The pod joins a drone's rotor motor to its arm and houses the speed controller. Datum: rotor axis at the underside of the motor plate, z up, hull toward −x.

- The plate is 4 mm thick and carries a motor 87 mm across. Four M3 threads at radius 44 mm, at 45° to the arm, are reached from below. Its arms are 10 mm wide and reach 48.5 mm.
- The controller hangs under it, 56 × 32 mm, down to z −19.
- The arm ends in a grooved and knurled aluminium sleeve, 35 mm across, bore 32. Its axis passes x −45.5, z −10.3 and falls 20° toward the hull. After 45.6 mm comes a 38 mm shoulder. The bore must open into the pod, on a face 1° off upright.
- A cover, 75.4 mm across and 2 mm thick, closes the bottom flush, with three 2.9 mm tapping screws at radius 34 mm, the first opposite the arm.

Thrust is 82 N upward, torque 3.6 N m. Rain falls in from above; it drains through slots in the cover, and a grommet shuts the sleeve's bore. 360 a year.

At 360 a year a mould pays its way, and it can form the pod directly round the arm's sleeve, whose grooves then keep it from pulling off. The sleeve's knurl keeps it from turning, for the torque twists it there with 3.6 × sin 20° = 1.2 N m. I use PA6-GF30 for stiffness.

The pod is a drum, 104 mm across and 56 mm high, with walls of 2 to 2.6 mm. The outside is widest on the parting line and the inside opens toward the rim, so both halves of the tool draw. A neck tapers from 48 to 38 mm along the sleeve, thickest at the drum, where thrust bends it with 82 × 0.0455 = 3.7 N m.

Four towers carry the motor plate. They grow out of the wall with R1.2 blends and take about 20 N each. Wells from below keep them from becoming thick lumps and let the screws in. Each 4 mm cap has a 4.5 mm hole for a steel sleeve, because nylon would creep under a screw's clamp.

The floor has a 76 mm mouth, and three bosses on small ledges take the cover's screws.

The model, in CadQuery:

```python
"""Pod. z = 0 is its rim, on the rotor's axis, 14 mm above the underside of the motor plate."""

import math
import cadquery as cq

waist = 488  # height of the arm's root over the ground
rotor_radius = 800
arm_d, arm_bend_at, arm_bend_radius, arm_bend, arm_tip = 38, 375, 880, 20, 36
pod_d, pod_foot_d, pod_high, pod_wall, pod_round, pod_top = 104, 102, 56, 2, 9, 594
neck_root, neck_root_d = 4, 48
liner_d = 35
liner_collar = 2
liner_x = -45.5
liner_lean = 1
liner_grooves, liner_groove_width, liner_groove_d = (12, 38), 2, 34
pod_mouth_d, tower_radius, tower_d, tower_cap, draft = 76, 44, 9.6, 4, 0.6
tower_blend, boss_blend = 1.2, 0.5  # inside corners of the pod
limiter_d = 4.5
cover_thick = 2
cover_screw_radius = 34
cover_angles = (0, 120, 240)
mount_thick = 4
mount_sink = 10


def polar(radius, angle):
    return radius * math.cos(math.radians(angle)), radius * math.sin(math.radians(angle))


arm_end = (arm_bend_at + polar(arm_bend_radius, arm_bend)[1] + polar(arm_tip, arm_bend)[0],
           arm_bend_radius - polar(arm_bend_radius, arm_bend)[0] + polar(arm_tip, arm_bend)[1])  # radius, and height over the waist
liner_reach = (liner_x + rotor_radius - arm_end[0]) / polar(1, arm_bend)[0]
neck_length = liner_reach - liner_collar
pod_parting = waist + arm_end[1] - pod_top + polar(liner_reach, arm_bend)[1]
tower_top = -mount_sink - mount_thick


def flared(d, length):
    """The radius of a drafted face so far along the pull."""
    return d / 2 + length * math.tan(math.radians(draft))


def on_neck(body, lean):
    """Lays a body's z axis outward along the neck."""
    return body.rotate((0, 0, 0), (0, 1, 0), lean - 90).translate((liner_x, 0, pod_parting))


def beyond_liner_end():
    """All that lies outward of the liner's inner end."""
    return on_neck(cq.Workplane("XY").box(200, 200, 200, centered=(True, True, False)), -liner_lean)


def liner():
    r, floor, mouth_round = liner_d / 2, liner_groove_d / 2, 0.4
    grooves = [point for z in liner_grooves for point in ((r, z), (floor, z), (floor, z + liner_groove_width), (r, z + liner_groove_width))]
    tube = (
        cq.Workplane("XZ")
        .polyline([(0, -r), (r, -r), *grooves, (r, neck_length - mouth_round)])
        .tangentArcPoint((r + mouth_round, neck_length), relative=False)
        .lineTo(0, neck_length)
        .close()
        .revolve()
    )
    return on_neck(tube, -arm_bend).intersect(beyond_liner_end())


def pod_drum(inset=0):
    """Its outside is widest on the parting line; its inside opens toward the rim."""
    rim = (flared(pod_d, pod_parting) - inset, 0)
    wall_line = [rim] if inset else [(pod_d / 2, pod_parting), rim]
    return (
        cq.Workplane("XZ")
        .polyline([(0, 0), (0, inset - pod_high), (pod_foot_d / 2 - inset, inset - pod_high), *wall_line])
        .close()
        .revolve()
        .faces("<Z")
        .edges("%CIRCLE")
        .fillet(pod_round - inset)
    )


def pod_neck():
    """Its flank is an arc that leaves the arm's end along the neck."""
    flare, length = (neck_root_d - arm_d) / 2, neck_length + neck_root
    radius = (flare ** 2 + length ** 2) / (2 * flare)
    half = math.atan(flare / length)
    middle = (arm_d / 2 + radius * (1 - math.cos(half)), neck_length - radius * math.sin(half))
    neck = (
        cq.Workplane("XZ")
        .moveTo(0, -neck_root)
        .lineTo(neck_root_d / 2, -neck_root)
        .threePointArc(middle, (arm_d / 2, neck_length))
        .lineTo(0, neck_length)
        .close()
        .revolve()
    )
    return on_neck(neck, -arm_bend)


def meets_tower(edge):
    """Whether a tower meets the pod's wall or floor in this edge."""
    p = edge.positionAt(0.5)
    at_tower = abs(abs(p.x) - abs(p.y)) < tower_d
    return at_tower and (math.hypot(p.x, p.y) > tower_radius + 4 or p.z < -0.75 * pod_high)


def meets_boss(edge):
    """Whether the outer end of a boss meets the pod's floor in this edge."""
    p = edge.positionAt(0.5)
    ends = [polar(cover_screw_radius + 7, angle) for angle in cover_angles]
    return p.z < pod_wall - pod_high + 0.7 and any(math.hypot(p.x - x, p.y - y) < 3.6 for x, y in ends)


def pod_room():
    """The pod's hollow; four towers for the motor plate and three bosses for the cover stand in it, blended into its wall."""
    tower_foot_d = 2 * flared(tower_d, pod_high)
    towers = (
        cq.Workplane("XY", origin=(0, 0, tower_top - pod_high))
        .polarArray(tower_radius + 5, 45, 360, 4)
        .slot2D(10 + tower_foot_d, tower_foot_d)
        .extrude(pod_high, taper=draft)
    )
    bosses = (
        cq.Workplane("XY", origin=(0, 0, pod_wall - pod_high))
        .polarArray(cover_screw_radius + 3.5, 0, 360, len(cover_angles))
        .slot2D(14, 7)
        .extrude(pod_wall)
    )
    posts = (
        cq.Workplane("XY", origin=(0, 0, pod_wall - pod_high))
        .polarArray(cover_screw_radius, 0, 360, len(cover_angles))
        .circle(3.1)
        .extrude(9, taper=math.degrees(math.atan((3.1 - 2.9) / 9)))
    )
    room = pod_drum(pod_wall).cut(beyond_liner_end())
    room = room.cut(towers).edges().filter(meets_tower).fillet(tower_blend)
    room = room.cut(bosses).edges().filter(meets_boss).fillet(boss_blend)
    return room.cut(posts)


def pod_openings():
    """All that opens downward: the mouth for the cover, its screws' holes, and the wells in the towers."""
    well = pod_high + tower_top - tower_cap
    foot = (0, 0, -pod_high)
    mouth = cq.Workplane("XY", origin=foot).circle(pod_mouth_d / 2).extrude(cover_thick)
    screws = (
        cq.Workplane("XY", origin=foot)
        .polarArray(cover_screw_radius, 0, 360, len(cover_angles))
        .circle(1.15)
        .extrude(pod_wall + 9)
    )
    wells = (
        cq.Workplane("XY", origin=foot)
        .polarArray(tower_radius, 45, 360, 4)
        .circle(flared(6.2, well))
        .extrude(well, taper=draft)
    )
    limiters = (
        cq.Workplane("XY", origin=foot)
        .polarArray(tower_radius, 45, 360, 4)
        .circle(limiter_d / 2)
        .extrude(well + tower_cap)
    )
    return mouth.union(screws).union(wells).union(limiters)


pod = pod_drum().union(pod_neck())
for hollow in (pod_room(), liner(), pod_openings()):
    pod = pod.cut(hollow)

result = pod
```
